Wet glass slides are stepped sideways along a rail. Something must keep them from creeping rearward, and stop splinters falling behind the rail.

Datum: the rail's rear face (Y, rearward), the slides' seat (Z), and a spindle's axis (X, right positive).
- Slides occupy X −78 to +143. Their rear ends lie about 2 mm in front of the rear face. They are lifted 4 mm at each step and are up to 1.2 mm thick.
- M3 threads in the rear face at X −70, +32 and +134, Z −8.
- A chamber wall stands at Y 11, but at the fence's height only left of X −40. From there it is cut open, and from X +98 on a recessed wall stands at Y 22. The gap up to the wall should be covered.
- The spindle, 16 mm in diameter, turns at Y 15 and rises past the fence. The fixed sleeve round it, 24 mm in diameter, ends at Z 0.
- A table swings over at Z 8; an arm passes at X 156.
- Loads are a light touch of glass; xylene and mountant get on it.
- 250 a year.

The two jobs ask for two faces at right angles: one upright against the rail, one flat over the gap. A single bend in 1 mm stainless 304 gives both, and xylene and scraped-off mountant do it no harm. It is laser-cut, folded and passivated.

The fence runs from X −86 to +150, past the outermost slides at both ends and 6 mm short of the arm. Its top is at Z 6, and the bend's 2 mm outer curve begins at Z 4. That is where a lifted slide's lower edge stands, so the slide only just meets the upright face. The table clears the fence by 2 mm.

The flat strip reaches to Y 10, 1 mm from the wall at its left end, so that it never has to be forced in. From X +98 to +150 it widens to Y 21, again 1 mm from the recessed wall; if it ended at Y 10 there too, 12 mm would stay open, and splinters could fall in. Across the wall's opening the strip has nothing to meet, so glass lying on it must be picked off, never swept rearward. A notch 24 mm wide, from Y 5 to the rear edge, lets the spindle turn with 2 mm in front of it. Three pan-head screws hold the upright face through 3.4 mm holes. They sit behind the rail, out of the slides' way.

CAD program (CadQuery, mm):

```python
"""Rear fence. Keeps the slides from creeping rearward, and covers the gap between the rear rail and the wall.

The brief's datum lies at (200, 301, 284) here; the axes point the same way."""

import cadquery as cq

THIN = 1
WALL_Y = 312
RECESS_Y, RECESS_X = 323, 298
STATION_PITCH = 65
COVERING_X = 330 - STATION_PITCH * 2
REAR_RAIL_Y = (292, 301)
FENCE_X, FENCE_Z = (114, 350), (270, 290)
TABLE_PIVOT = (COVERING_X, 316)
SLEEVE_D = 24

CLEARANCE = {3: 3.4}

FENCE_SCREWS = [(x, FENCE_Z[0] + 6) for x in (130, sum(FENCE_X) / 2, 334)]

y, (low, top) = REAR_RAIL_Y[1], FENCE_Z

# sheet bent with inside radius THIN
fence = (
    cq.Workplane("YZ", origin=(FENCE_X[0], 0, 0))
    .moveTo(WALL_Y - 1, top)
    .lineTo(y + 2 * THIN, top)
    .tangentArcPoint((y, top - 2 * THIN), relative=False)
    .lineTo(y, low)
    .lineTo(y + THIN, low)
    .lineTo(y + THIN, top - 2 * THIN)
    .tangentArcPoint((y + 2 * THIN, top - THIN), relative=False)
    .lineTo(WALL_Y - 1, top - THIN)
    .close()
    .extrude(FENCE_X[1] - FENCE_X[0])
)

# wider before the recessed wall
widening = cq.Workplane("XY", origin=(RECESS_X, y + 5, top - THIN)).box(
    FENCE_X[1] - RECESS_X, RECESS_Y - 1 - (y + 5), THIN, centered=False
)

notch = (
    cq.Workplane("XY", origin=(TABLE_PIVOT[0] - SLEEVE_D / 2, y + 5, top - THIN))
    .box(SLEEVE_D, WALL_Y + 10 - (y + 5), THIN, centered=False)
    .edges("|Z")
    .fillet(3)
)

# Clearance holes
holes = (
    cq.Workplane("XZ", origin=(0, y, 0))
    .pushPoints(FENCE_SCREWS)
    .circle(CLEARANCE[3] / 2)
    .extrude(-THIN)
)

result = fence.union(widening).cut(notch).cut(holes)
```
